The outer wall of a ball launcher's drum, 20,000 a year, stands on a floor plate of 79.8 mm radius whose top is 8 mm above the wall's lower edge, and is held down by a deck above, which is screwed to two upright cheeks on that plate and fixed to the wall with four 2.9 mm screws, on a 70 mm radius at 65°, 125°, 235° and 295° from the front, 124 mm up. On its top edge, 133 mm up, a hopper with a spigot of 78.7 mm radius twists home by L-slots for keys 3 mm high, 14 mm wide in front and 8 mm at the other quarters, and may be pulled with 30 N. It needs a 102 mm round doorway in front, 75 mm up, with holds for the door's two upper snap arms and, 10 mm up, a slot for a lower one that hooks on the floor plate; a 76 by 88 mm latched hatch on the right, 69 mm up; and at the rear, a gap for a 40 by 31 mm inlet plate and passage for a 9 mm knob neck that travels from 44 to 116 mm up, read in 5° steps.

So many openings in one visible drum suit injection moulding in ABS. The wall is 2.2 mm thick at an outer radius of 82.4 mm, with 0.5° of draft, and lifts off a core from below; slides from the front, the right and the rear form the openings.

Apart from the hopper's keys, everything inside hangs from one level, 124 mm up, so the same core forms it: four screw pads with bosses, four ribs that stand on the floor plate, two keepers for the door's upper arms and a square catch for the hatch. The deck presses on the pads and so clamps the wall against the floor plate, and no long screws are needed.

The hopper's keys are lugs at the top edge. The wide front one lets the hopper on one way only. The hatch lies in a stepped recess, so its face is flush. The knob's slot is 10.6 mm wide, with scale marks every 5° cut 0.4 mm deep beside it.

The part in FreeCAD (millimetres):

```python
"""Shell."""

import FreeCAD as App
import Part
from FreeCAD import Vector
import math

DRAFT = 0.5
WALL = 2
LEAN = math.tan(math.radians(DRAFT))
BOSS_D = 6.5
PILOT_D = 2.3
CHASSIS_Z = 163
DRUM_Z, DRUM_H, DRUM_R, DRUM_WALL = 157, 133, 82.4, 2.2
PORT_Z = 80
COVER_Z = 75
OPENING_R = 51
SNAPS = [(-25, 115.6, 1), (29, 112.6, 1), (0, 10.4, -1)]  # the cover's arms: across, height, and the way that the barb points
SNAP_L, SNAP_W, SNAP_T, SNAP_BARB, SNAP_PLAY = 12, 5, 1.5, 0.8, 0.1
PANEL_Z = 69
PANEL_W = 76
PANEL_H = 88
PANEL_LAP = 2
LATCH_W = 14
CATCH_W = 3
INLET_W = 40
INLET_H = 31
STAND_ANGLES, STAND_R = (50, 150, 210, 282), 75.5  # ribs that the shell stands on
PAD_ANGLES, PAD_CIRCLE, PAD_Z = (65, 125, 235, 295), 70, 124
LUGS = {0: 14, 90: 8, 180: 8, 270: 8}
LUG_H = 3
LUG_R = 77
PIVOT = (0, -82, DRUM_Z + PORT_Z)
TILT = (-5, 20)
CLAMP_ANGLE = 7.5
KNOB_D = 24
KNOB_HUB_D = 9
X, Z = Vector(1, 0, 0), Vector(0, 0, 1)
SIDE = App.Placement(Vector(), App.Rotation(Vector(1, 1, 1), 120))  # looks out through the side panel
INLET = App.Placement(Vector(), App.Rotation(Vector(0, 1, 1), 180))  # looks out through the inlet plate


def around(radius, angle):
    """The place at that angle, anticlockwise from the front."""
    return radius * math.sin(math.radians(angle)), -radius * math.cos(math.radians(angle))


def up(x=0, y=0, z=0):
    return App.Placement(Vector(x, y, z), App.Rotation())


def down(x=0, y=0, z=0):
    return App.Placement(Vector(x, y, z), App.Rotation(X, 180))


def pin(on, d, h):
    """A round boss or cored hole that narrows from the plane."""
    return Part.makeCone(d / 2, d / 2 - LEAN * h, h).transformed(on.toMatrix())


def pilot(on, depth, d=PILOT_D):
    """A cored hole for a tapping screw, with a lead-in."""
    r = d / 2 + LEAN * depth / 2
    lead = Part.makeCone(r + 0.25, r, 0.25)
    hole = Part.makeCone(r, r - LEAN * depth, depth - 0.25, Vector(0, 0, 0.25))
    return lead.fuse(hole).transformed(on.toMatrix())


def drafted(w, l, h, on, at=(0, 0), angle=0):
    """A rectangular block, set on a plane, that narrows from it."""
    x, y, t = w / 2, l / 2, LEAN * h
    wedge = Part.makeWedge(-x, 0, -y, -y + t, -x + t, x, h, y, y - t, x - t)
    flat = App.Placement(Vector(at[0], at[1], 0), App.Rotation(Z, angle) * App.Rotation(X, 90))
    return wedge.transformed((on * flat).toMatrix())


def oblong(w, l, h, r=0, at=(0, 0)):
    """A straight block with rounded corners."""
    box = Part.makeBox(w, l, h, Vector(at[0] - w / 2, at[1] - l / 2, 0))
    if r:
        box = box.makeFillet(r, [e for e in box.Edges if e.BoundBox.ZLength > h / 2])
    return box


def spoke(angle, r0, r1, t, h, on):
    """A radial rib."""
    return drafted(t, r1 - r0, h, on, at=around((r0 + r1) / 2, angle), angle=angle)


def drum_r(z, off=0.0):
    return DRUM_R - LEAN * z + off


def band(inner, outer):
    """The layer between two offsets from the drum's outside; inner None fills it."""
    layer = Part.makeCone(drum_r(0, outer), drum_r(DRUM_H, outer), DRUM_H)
    if inner is not None:
        layer = layer.cut(Part.makeCone(drum_r(0, inner), drum_r(DRUM_H, inner), DRUM_H))
    return layer.rotated(Vector(), Z, 180)  # the seam stays clear of the panel and the scale


def patch(block, facing, inner, outer):
    """The part of that layer which lies behind a block's outline, seen from outside."""
    place = facing * up(z=50)
    return block.transformed(place.toMatrix()).common(band(inner, outer))


def inward(x, z, y=-DRUM_R - 4):
    return App.Placement(Vector(x, y, z), App.Rotation(X, -90))


def snap_y(x, z):
    """Where a cover's arm begins to bend, just inside the shell."""
    return 0.8 - math.sqrt(drum_r(z, -DRUM_WALL) ** 2 - (abs(x) + SNAP_W / 2) ** 2)


def snap_keeper(x, z):
    """A rib that hangs behind the shell's opening; an upper barb hooks behind its lower corner"""
    start, edge = snap_y(x, z), COVER_Z + math.sqrt(OPENING_R**2 - (abs(x) - 1) ** 2) + 0.3
    back = start + SNAP_L + SNAP_PLAY
    outline = [(-DRUM_R, PAD_Z), (-DRUM_R, edge), (start + 0.5, edge), (start + 2, z + SNAP_PLAY), (back, z + SNAP_PLAY), (back + 0.1, PAD_Z)]
    points = [Vector(x - WALL, py, pz) for py, pz in outline]
    rib = Part.Face(Part.makePolygon(points + points[:1])).extrude(Vector(2 * WALL, 0, 0))
    rib = rib.common(drafted(WALL, 60, PAD_Z - z, down(z=PAD_Z), at=(x, DRUM_R)))
    return rib.common(band(None, -1.2))


def inlet_notch():
    return drafted(INLET_W + 0.8, 60, INLET_H + 0.3, up(), at=(0, DRUM_R + 22))


def panel_outline():
    return oblong(PANEL_W, PANEL_H, 40, 2.5, at=(0, PANEL_Z))


def panel_opening():
    """The ledge runs along the top, the bottom and the rear edge."""
    return oblong(PANEL_W - PANEL_LAP, PANEL_H - 2 * PANEL_LAP, 40, 2.5, at=(-PANEL_LAP / 2, PANEL_Z))


def shell_inside():
    """Narrowest at the deck's pads, and eased at the foot for the floor plate."""
    return [(drum_r(PAD_Z, -DRUM_WALL) + 0.1, DRUM_H), (drum_r(PAD_Z, -DRUM_WALL), PAD_Z), (drum_r(20, -DRUM_WALL), 20), (drum_r(0, -DRUM_WALL) + 0.1, 0)]


def knob_z(tilt):
    """Where the thumb screw comes through the shell's rear."""
    return PORT_Z + (drum_r(PORT_Z) - PIVOT[1]) * math.tan(math.radians(CLAMP_ANGLE - tilt))


def knob_slot():
    r = (KNOB_HUB_D + 1.6) / 2
    low, high = knob_z(TILT[1]), knob_z(TILT[0])
    wire = Part.Wire([
        Part.LineSegment(Vector(r, low, 0), Vector(r, high, 0)).toShape(),
        Part.Arc(Vector(r, high, 0), Vector(0, high + r, 0), Vector(-r, high, 0)).toShape(),
        Part.LineSegment(Vector(-r, high, 0), Vector(-r, low, 0)).toShape(),
        Part.Arc(Vector(-r, low, 0), Vector(0, low - r, 0), Vector(r, low, 0)).toShape(),
    ])
    return Part.Face(wire).extrude(Vector(0, 0, 40))


def catch_x():
    """The square face inside the shell that the panel's barb hooks behind."""
    return math.sqrt(drum_r(PANEL_Z, -DRUM_WALL) ** 2 - (PANEL_W / 2 - PANEL_LAP + CATCH_W) ** 2)


floor = CHASSIS_Z + WALL - DRUM_Z
shell = Part.makeCone(drum_r(0), drum_r(DRUM_H), DRUM_H)
shell = shell.makeFillet(0.6, [e for e in shell.Edges if e.BoundBox.ZMin > DRUM_H - 0.1])
inside = shell_inside()
for (r1, z1), (r0, z0), seam in zip(inside, inside[1:], (120, 120, 90)):  # the seams lie behind a rib and in the inlet's notch
    core = Part.makeCone(r0, r1, z1 - z0, Vector(0, 0, z0))
    shell = shell.cut(core.rotated(Vector(), Z, seam))
for angle in STAND_ANGLES:  # ribs whose lower ends stand on the floor plate
    rib = spoke(180 - angle, STAND_R, DRUM_R + 1, 3.2, PAD_Z - floor, down(z=PAD_Z))
    shell = shell.fuse(rib.common(band(None, -1.2)))
for angle in PAD_ANGLES:  # pads for the deck
    at = around(PAD_CIRCLE, angle)
    shell = shell.fuse(spoke(180 - angle, PAD_CIRCLE - 5, drum_r(PAD_Z, -1), 10, 2.5, down(z=PAD_Z)))
    shell = shell.fuse(pin(down(*at, PAD_Z), BOSS_D + 0.2, 11))
    shell = shell.cut(pilot(down(*at, PAD_Z), 9.5))
for angle, width in LUGS.items():  # twist lugs for the hopper
    shell = shell.fuse(spoke(angle, LUG_R, drum_r(DRUM_H, -1), width, LUG_H, up(z=DRUM_H - LUG_H)))
shell = shell.removeSplitter()
shell = shell.cut(pin(inward(0, COVER_Z), 2 * OPENING_R + 0.4, 35))
for x, z, _ in SNAPS[:2]:
    shell = shell.fuse(snap_keeper(x, z))
arm_slot = oblong(SNAP_W + 0.6, SNAP_T + SNAP_BARB + 0.8, 8, 0.3)
shell = shell.cut(arm_slot.transformed(inward(0, SNAPS[-1][1] + 0.35).toMatrix()))  # for the cover's lower arm
shell = shell.cut(patch(panel_outline(), SIDE, -DRUM_WALL / 2, 1))
shell = shell.cut(patch(panel_opening(), SIDE, -DRUM_WALL - 0.5, 1))
catch_at = (catch_x() + 2.5 - LEAN * (PAD_Z - PANEL_Z), -(PANEL_W / 2 - PANEL_LAP + 2.45))
catch = drafted(5, 5, PAD_Z - PANEL_Z + LATCH_W / 2 + 2, down(z=PAD_Z), at=catch_at)
shell = shell.fuse(catch.common(band(None, -1.6)))
shell = shell.cut(inlet_notch())  # it lifts off past the inlet plate
shell = shell.cut(patch(knob_slot(), INLET, -DRUM_WALL - 0.5, 1))
for tilt in range(TILT[0], TILT[1] + 1, 5):  # the tilt scale, read against the middle of the knob
    length = 10 if tilt == 0 else 6
    for side in (-1, 1):
        mark = oblong(length, 1, 40, at=(side * (KNOB_D / 2 - 3 + length / 2), knob_z(tilt)))
        shell = shell.cut(patch(mark, INLET, -0.4, 1))

result = shell.removeSplitter()
Part.show(result)
```
